- Shaft of a stepper motor with a standard size 23 output. Datum: the mounting face; z toward the rear.
- Output end 6.35 mm, reaching to z −20.6. A clamping hub 10 long sits on it and must butt at z −2.5.
- Two 608 bearings (bore 8, width 7) at z 0.5 to 7.5 and z 45 to 52. A spring pushes the rear one forward, and the shaft must pass this preload to the front one.
- Rotor with 10 mm bore, from z 10.5 to 42. Between its two halves lies a magnet magnetised along the shaft.
- Sensor magnet's holder, bore 5 and 5.2 deep, from z 53. It must run true.
- Torque 1.0 N m, speed 1,250 rpm.
- 4,000 a year.

The rotor's magnet drives its flux from one half to the other through the teeth. A magnetic shaft would short it, so I take 303 stainless, which is non-magnetic and turns freely.

Diameters step down both ways from a collar behind the front bearing, so everything slides on from one end or the other. The collar is 11.8 across, from z 7.5 to 10.5: the front bearing stands against one side and the rotor against the other. The rear bearing has its own step at z 45, and so the preload runs through the shaft. The 8 mm seat continues to z −2.5, where its end stops the hub.

The bearing seats are 8.005 for a light press. The rotor's seat is 9.97, for adhesive; 1.0 N m over its length shears the bond by 0.2 MPa. The 6.34 mm end sees 16 × 1,000/(π × 6.34³) = 20 MPa. Each end is turned from bar, then all seats are ground in one holding to run true. That holding is between centres, which would find no seat in plain end faces, so each face has a centre hole of 60°, with a 1 mm pilot, opened to 2.1 mm at the mouth and 2.3 mm deep.

The model, in OpenSCAD:

```openscad
// Motor shaft.

$fn = 96;
eps = 0.01;

LEAD_IN = 0.3;
K5 = 0.005;
DRIVE_CAP_L = 21;
BEARING_W = 7;
JOURNAL_D = 8;
FIXED_BEARING_W = 11;  // 30/8, two rows in angular contact, with the bore and outside of the 608
FIXED_SEAT = 5;
FIXED_END = FIXED_SEAT + FIXED_BEARING_W;
RETAINER_L = 7;
SPACER_L = RETAINER_L;
LOCK_THREAD = [FIXED_END + SPACER_L - 2, 33.5];
HOUSING_L = 46;
SHAFT_D = 6.35;  // NEMA 23
HUB_L = 10;
HUB_GAP = 11;
HUB_X = -LOCK_THREAD[1];  // each hub butts on a step of its shaft
MOTOR_HUB_X = HUB_X - 2 * HUB_L - HUB_GAP;
SHAFT_L = 20.6;
SHIELD_L = 10;
STACK_L = 32.5;
MOTOR_X = -DRIVE_CAP_L - HOUSING_L;
ROTOR_BORE = 10;
COLLAR_D = 11.8;
ROTOR_Z = SHIELD_L + 0.5;
FRONT_SEAT = 0.5;
REAR_SEAT = 2.5;
REAR_BEARING = SHIELD_L + STACK_L + REAR_SEAT;
STUB_D = 5;
STUB_L = 4.5;
STUB_START = REAR_BEARING + BEARING_W + 1;
GLUE_GAP = 0.05;
// the seats are ground between centres
CENTRE_D = 1;
CENTRE_MOUTH_D = 2.1;
CENTRE_DEPTH = 2.3;
CENTRE_ANGLE = 60;

// (diameter, z) from the output end: the bearings are pressed on, and the rotor is bonded against a collar.
steps = [
    [SHAFT_D - 0.01, -SHAFT_L],
    [JOURNAL_D + K5, MOTOR_X - MOTOR_HUB_X],
    [COLLAR_D, FRONT_SEAT + BEARING_W]
];
back = [
    [COLLAR_D, ROTOR_Z],
    [ROTOR_BORE - 0.03, REAR_BEARING],
    [JOURNAL_D + K5, STUB_START],
    [STUB_D - GLUE_GAP, STUB_START + STUB_L]
];

front = [
    for (i = [0 : len(steps) - 1])
        let (d = steps[i][0], z = steps[i][1], last = i == 0 ? 0 : steps[i - 1][0])
            each [[last, z], [d - 2 * LEAD_IN, z], [d, z + LEAD_IN]]
];
rear = [
    for (i = [0 : len(back) - 1])
        let (d = back[i][0], z = back[i][1], following = i == len(back) - 1 ? 0 : back[i + 1][0])
            each [[d, z - LEAD_IN], [d - 2 * LEAD_IN, z], [following, z]]
];

// A solid of revolution about z from (diameter, z) corners.
module turned(outline) {
    rotate_extrude()
        polygon([for (p = outline) [p[0] / 2, p[1]]]);
}

// Centre hole, down from z = 0.
module centre_hole() {
    slope = tan(CENTRE_ANGLE / 2);
    cone_h = CENTRE_MOUTH_D / 2 / slope;
    translate([0, 0, -CENTRE_DEPTH])
        cylinder(d = CENTRE_D, h = CENTRE_DEPTH + eps / 2);
    translate([0, 0, -cone_h])
        cylinder(r1 = 0, r2 = CENTRE_MOUTH_D / 2 + eps * slope, h = cone_h + eps);
}

difference() {
    turned(concat(front, rear));

    // centre holes
    translate([0, 0, STUB_START + STUB_L])
        centre_hole();
    translate([0, 0, -SHAFT_L])
        rotate([180, 0, 0])
            centre_hole();
}
```
